A robot's hand swings 45 degrees fore and aft on a wrist pin, and people meet its outer side first. This part shields that side while the hand moves behind it. Take the pin's axis and the arm's centre line as datum. A flat metal leg, 30 mm wide, has its outer face 35 mm out and ends 11.5 mm below the pin; it has M2 threads 11 and 24 mm above the pin. The pin's head, 6 mm across and 1 mm high, lies on this face and must be kept from backing out. A cuff cover with its inside 39.5 mm out surrounds the leg down to 14 mm below the pin. When the fingers open, their outer sides come to 40 mm out at 71 mm below the pin, and to 45 mm at 91 mm below. It takes light knocks indoors. Each robot has two, which makes 40 a year.

The guard is a curved tongue with a flat tab, printed in PA12 and painted; 40 a year of a double-curved shape don't pay for a mould.

The tab is 30 mm wide and 4 mm thick, so it stays 0.5 mm inside the cuff. Two M2 screws hold it, their heads sunk 2 mm deep. A pocket 6.5 mm across and 1 mm deep lies over the pin's head, so the screws that hold the guard also keep the pin in.

Below the cuff the shape steps outwards and becomes the tongue, which ends 99 mm below the pin. It leans out by 8.5 mm on the way, because the fingers open toward it: at 91 mm below the pin its inside is 47 mm out, 2 mm clear of them. It narrows from 50 to 10 mm and thins from 5 to 2.5 mm in the middle. Across its width it is bowed, which stiffens it.

The part in CadQuery (millimetres):

```python
"""Hand guard. The tongue over the back of the hand, facing +y, with the axis of the wrist's pin at x = 0, z = -294; its tab lies on the metal leg and clamps the pin's head."""

import cadquery as cq

CLEAR = {2: 2.2, 2.5: 2.8, 3: 3.4, 4: 4.5, 5: 5.5, 6: 6.6, 8: 9}
WRIST_Z = -294
GUARD_ROWS = [(-308.5, 41, 25, 5), (-335, 43, 24, 4.5), (-365, 46, 19, 3.5), (-385, 48.5, 12, 3), (-393, 49.5, 5, 2.5)]  # height, y, half width, thickness
GUARD_SCREWS, GUARD_TAB = (-270, -283), (30, 4)
THIN = 2
WRIST_FORK = 66
WRIST_PIN = (4, 8, 6, 1)


def section(z, y, half, thick):
    """Curved outline of the tongue at one height."""
    sag = half * half / 250
    return (
        cq.Workplane("XY", origin=(0, 0, z))
        .moveTo(-half, y - sag + thick / 4)
        .threePointArc((0, y + thick / 2), (half, y - sag + thick / 4))
        .lineTo(half, y - sag - thick / 4)
        .threePointArc((0, y - thick / 2), (-half, y - sag - thick / 4))
        .close()
        .val()
    )


leg, root, (wide, tab) = WRIST_FORK / 2 + THIN, GUARD_ROWS[0][0], GUARD_TAB
head, play = 3.8, 0.6
top = GUARD_SCREWS[0] + 6

tongue = cq.Workplane(obj=cq.Solid.makeLoft([section(*row) for row in GUARD_ROWS]))

clamp = (
    cq.Workplane("YZ")
    .polyline([(leg, top), (leg, root - 1), (leg + 2, root - 5), (leg + 6, root - 9), (leg + 6, root - 0.3), (leg + tab, root - 0.3), (leg + tab, top)])
    .close()
    .extrude(wide / 2, both=True)
)

pin_head = (
    cq.Workplane("ZX", origin=(0, leg, WRIST_Z))
    .circle((WRIST_PIN[2] + 0.5) / 2)
    .extrude(WRIST_PIN[3])
)

# Screw holes along y whose heads lie in a well, THIN behind the leg's face
result = (
    tongue.union(clamp)
    .cut(pin_head)
    .copyWorkplane(cq.Workplane("ZX", origin=(0, leg + tab, 0)))
    .pushPoints([(z, 0) for z in GUARD_SCREWS])
    .cboreHole(CLEAR[2], head + play, tab - THIN)
)
```
